- One of two upright frame members of a small robot, 130 mm apart inside. Ten a year.
- Datum: driven axle; x forward, z up.
- Axle: 23 mm pilot, four M3 screws on a 33 mm circle at 45°.
- Drive motors: shaft, in a 12 mm boss that enters the plate, 75 mm from the axle, at 180° (left) and 160° (right); two M3 screws 13.4 mm either side, 0.75 mm above (left) or below (right) the belt's line; travel 2.5 mm in, 0.5 mm out.
- Left only: 8 mm bush (18, 24); M3 posts (39, 17), (31, -11), (-28, 8).
- Right only: M3 posts (±13, 33); M4 stop (17.4, -19.3).
- Cross beam: M3 screws (-273, -10 ± 4.5).
- A 12 mm square rocker passes at (-262, -10); guide it, stop its 2° swing about the robot's middle.
- Floor fixed below at z = -28, with M2.5 screws at x = -275, -167, -80 and -2; covers above at z = 33 (M2.5 at x = -160 and -115) and 42 (M2.5 at x = -22 and 10).
- Wheel arch, with a lamp board on it, above at z = 44: M2 screws at x = -276 and -224.
- Wheel load: 35 N, 32 mm outboard.
- Road spray.

The two sides differ only in motor position and a few holes. One plate carrying both sets serves left and right, so there is one drawing and one jig.

It is laser-cut from 5 mm 6061-T6. The wheel load bends it with only 35 x 32 = 1.1 N m; the edges set the thickness. Floor and covers screw into M2.5 threads tapped 7 mm deep in them, which leaves 1.25 mm of metal on each side.

A laser edge is too rough for the axle's pilot and the bush, so both seats are reamed in a jig. The motor holes are slots 3 mm longer than they are wide, for the belt's travel.

The rocker's slot is 12.4 mm wide, 0.2 mm free on each side. Its height is 12 / cos 2° + 140 x tan 2° = 16.9 mm, so its ends stop the swing at 2°. Four windows are cut between the seats.

The part in CadQuery (millimetres):

```python
"""Side plate, drawn flat: x runs forward and y up from the ground, so the axle is at (0, 55); the thickness runs along z. Heights named z below are drawn along y."""

import math
import cadquery as cq

AXLE_Z = 55                         # lid and drive wheels share this axis
LID_RANGE = 85
SUPPORT_X, SUPPORT_Z = -262, 45     # axis of the support wheels
SIDES = (1, -1)
FLOOR_Z = 25
FLOOR_T = 2
FRAME_X = (-293, 30)
FLOOR_TOP = FLOOR_Z + FLOOR_T
PLATE_Y, PLATE_T = 65, 5
PLATE_OUT = PLATE_Y + PLATE_T
COVER_SEAT = 97
DECK_SEAT = 88
ARCH_SEAT = 99
PLATE_OUTLINE = [(FRAME_X[0], FLOOR_TOP), (FRAME_X[1], FLOOR_TOP), (46, 43), (46, 78), (27, COVER_SEAT), (-62, COVER_SEAT), (-71, 104.5), (-84, 104.5), (-100, DECK_SEAT),
                 (-200, DECK_SEAT), (-214, ARCH_SEAT), (-284, ARCH_SEAT), (FRAME_X[0], 88)]
PLATE_WINDOWS = [(-132, 56, 56, 42), (-187, 57, 38, 48), (-38, 44, 24, 22), (-35, 80, 17, 20)]  # x, z, length, height
FLOOR_SCREWS, COVER_SCREWS, DECK_SCREWS = (-275, -167, -80, -2), (10, -22), (-115, -160)
M3_CLEAR = 3.4
STUB_PILOT = 23
STUB_PCD = 33
TAIL_BUSH = (6, 8, 6, 12)
BELT_CENTRES = 75
BELT_ANGLE = {1: 180, -1: 160}
MOTOR_TRAVEL = (-2.5, 0.5)          # slid in, it gives 5 of spare belt; riding over the teeth takes 3.8
MOTOR_OFFSET = 7
MOTOR_PCD = 31
MOTOR_HOLES = (120, 240)
ROCKER_SIDE = 12
ROCKER_SWING = 2
ROCKER_PLAY = 0.2
BEAM_SIZE = (6, 16)
BEAM_GAP = 2
BEAM_PITCH = 9
PINION_AT = (18, AXLE_Z + 24)
WORM_POSTS = [(39, 72), (31, 44), (-28, 63)]
LUG_R = 26
LUG_W = 8
LUG_ANGLE = 55
STOP_D = 8
HINGE_SCREWS = [(-13, 33), (13, 33)]
LAMP_X = -250
LAMP_PITCH = 52


def polar(r, angle, centre=(0, 0)):
    return (centre[0] + r * math.cos(math.radians(angle)), centre[1] + r * math.sin(math.radians(angle)))


AXLE = (0, AXLE_Z)
MOTOR_AT = {s: polar(BELT_CENTRES, BELT_ANGLE[s], AXLE) for s in SIDES}   # the left motor lies below the right one, so that both take the same belt
MOTOR_TURN = {s: BELT_ANGLE[s] + 90 * s for s in SIDES}
MOTOR_SCREWS = {s: [polar(MOTOR_PCD / 2, MOTOR_TURN[s] + a, polar(MOTOR_OFFSET, MOTOR_TURN[s], MOTOR_AT[s])) for a in MOTOR_HOLES] for s in SIDES}
BEAM_X = SUPPORT_X - ROCKER_SIDE / 2 - BEAM_GAP - BEAM_SIZE[0] / 2
BEAM_SCREWS = [(BEAM_X, SUPPORT_Z + k * BEAM_PITCH / 2) for k in SIDES]
ROCKER_SLOT = (ROCKER_SIDE + 2 * ROCKER_PLAY, ROCKER_SIDE / math.cos(math.radians(ROCKER_SWING)) + 2 * PLATE_OUT * math.tan(math.radians(ROCKER_SWING)))
STUB_SCREWS = [polar(STUB_PCD / 2, a, AXLE) for a in range(45, 360, 90)]
LID_STOP_AT = polar(LUG_R, LUG_ANGLE - LID_RANGE - math.degrees(math.asin((LUG_W + STOP_D) / 2 / LUG_R)), AXLE)
HINGE_POSTS = [(x, AXLE_Z + z) for x, z in HINGE_SCREWS]
LAMP_SCREWS = [LAMP_X + k * LAMP_PITCH / 2 for k in SIDES]


def plate_outline():
    """What the laser cuts; seats and threads are drilled afterwards. Both plates are alike, and carry the holes of both sides."""
    plate = cq.Workplane("XY").polyline(PLATE_OUTLINE).close().extrude(PLATE_T).edges("|Z").fillet(3)
    for x, z, length, height in PLATE_WINDOWS:
        window = cq.Workplane("XY", origin=(x, z, 0)).rect(length, height).extrude(PLATE_T).edges("|Z").fillet(6)
        plate = plate.cut(window)
    # guides the rocker, and ends its swing
    plate = plate.cut(cq.Workplane("XY", origin=(SUPPORT_X, SUPPORT_Z, 0)).rect(*ROCKER_SLOT).extrude(PLATE_T))
    for s in SIDES:     # the motor slides in its slots to tension the belt
        for places, width in ((MOTOR_SCREWS[s], M3_CLEAR + 0.2), ([MOTOR_AT[s]], 12.2)):
            slots = (
                cq.Workplane("XY")
                .pushPoints([polar(sum(MOTOR_TRAVEL) / 2, BELT_ANGLE[s], at) for at in places])
                .slot2D(MOTOR_TRAVEL[1] - MOTOR_TRAVEL[0] + width, width, BELT_ANGLE[s])
                .extrude(PLATE_T)
            )
            plate = plate.cut(slots)
    return plate


PLATE_REAMED = [(AXLE, STUB_PILOT), (PINION_AT, TAIL_BUSH[1])]
PLATE_DRILLED = [(at, M3_CLEAR) for at in BEAM_SCREWS]
PLATE_TAPPED = [(at, 3) for at in STUB_SCREWS + WORM_POSTS + HINGE_POSTS] + [(LID_STOP_AT, 4)]
PLATE_EDGE_TAPS = ([(x, FLOOR_TOP, 1, 2.5) for x in FLOOR_SCREWS] + [(x, COVER_SEAT, -1, 2.5) for x in COVER_SCREWS] + [(x, DECK_SEAT, -1, 2.5) for x in DECK_SCREWS]
                   + [(x, ARCH_SEAT, -1, 2) for x in LAMP_SCREWS])  # x, z, way in, thread
EDGE_TAP_DEPTH, EDGE_DRILL_DEPTH = 7, 8.5
TAP_DRILL = {2: 1.6, 2.5: 2.05, 3: 2.5, 4: 3.3, 5: 4.2, 8: 6.8}


def tapped_hole(d, thread, depth):
    """A blind tapped hole down from the origin, with its drill's point."""
    r = TAP_DRILL[d] / 2
    return (
        cq.Workplane("XZ")
        .polyline([(0, 0), (d / 2, 0), (d / 2, -thread), (r, -thread), (r, -depth), (0, -depth - 0.6 * r)])
        .close()
        .revolve(360, (0, 0), (0, 1))
    )


plate = plate_outline()
for at, d in PLATE_REAMED + PLATE_DRILLED + PLATE_TAPPED:
    plate = plate.cut(cq.Workplane("XY").moveTo(*at).circle(d / 2).extrude(PLATE_T))
for x, z, way, d in PLATE_EDGE_TAPS:
    tap = tapped_hole(d, EDGE_TAP_DEPTH, EDGE_DRILL_DEPTH)
    plate = plate.cut(tap.rotate((0, 0, 0), (1, 0, 0), 90 * way).translate((x, z, PLATE_T / 2)))

result = plate
```
